- The air side of a condenser that cools exhaust steam from a small steriliser.
- Datum: the middle of the coil.
- Four copper tubes of 10 mm outside diameter run level, one above the other, 36 mm apart. They are pushed through and then expanded to grip.
- The frame gives 126 mm between its cheeks along the tubes, 154 mm of height and 40 mm of depth.
- A 120 mm fan moves air through the depth.
- At least 0.3 m² of surface is wanted in the air.
- Steam comes in at up to 134 °C. The only load is the piece's own weight.
- One pack per machine, 300 packs a year.

Air takes up heat poorly, so the tubes need a large surface in a small frame. Thin aluminium plates give that, and 3003 is soft enough to draw collars in without splitting. The plates are stamped from 0.2 mm strip. The same small tool makes all 41, so it strikes over 12,000 times a year.

Each plate is 32 x 144 mm with four holes. Together they have 41 x 2 x about 4,255 mm² = 0.35 m². At a 3 mm pitch the pack is 120 mm long, which matches the fan and fits between the cheeks. The 2.8 mm gaps leave the fan an easy path through only 32 mm of depth.

Every hole, except in the last plate, has a collar as long as the pitch. The collars space the plates without separate pieces, and they give the expanded tube a full-length seat for the heat to cross.

Bores of 10 mm, the same as the tubes, would leave no clearance to push these through 41 plates. The bores are therefore 10.2 mm, like the holes in the frame, and the collars are 10.6 mm outside. The tubes are then expanded by a little over 0.2 mm to grip.

The part in CadQuery (millimetres):

```python
"""Fins. The tubes run along z, and y points up. The origin is on the first plate's outer face, 60 mm from the middle of the coil."""

import cadquery as cq

TUBE_PITCH = 36
FIN_SIZE = (32, 144)
FIN_T = 0.2
FIN_PITCH = 3
FIN_COUNT = 41
HAIRPIN_D = 10
BORE_D = HAIRPIN_D + 0.2  # the tubes are pushed through, then expanded
TUBE_ROWS = [(k - 1.5) * TUBE_PITCH for k in range(4)]

tubes = [(0, y) for y in TUBE_ROWS]
length = (FIN_COUNT - 1) * FIN_PITCH + FIN_T

fins = (
    cq.Workplane("XY")
    .pushPoints([(0, 0, k * FIN_PITCH) for k in range(FIN_COUNT)])
    .box(*FIN_SIZE, FIN_T, centered=(True, True, False))
)
rods = cq.Workplane("XY").pushPoints(tubes).circle(BORE_D / 2 + FIN_T).extrude(length)
bores = cq.Workplane("XY").pushPoints(tubes).circle(BORE_D / 2).extrude(length)

result = fins.union(rods).cut(bores)
```
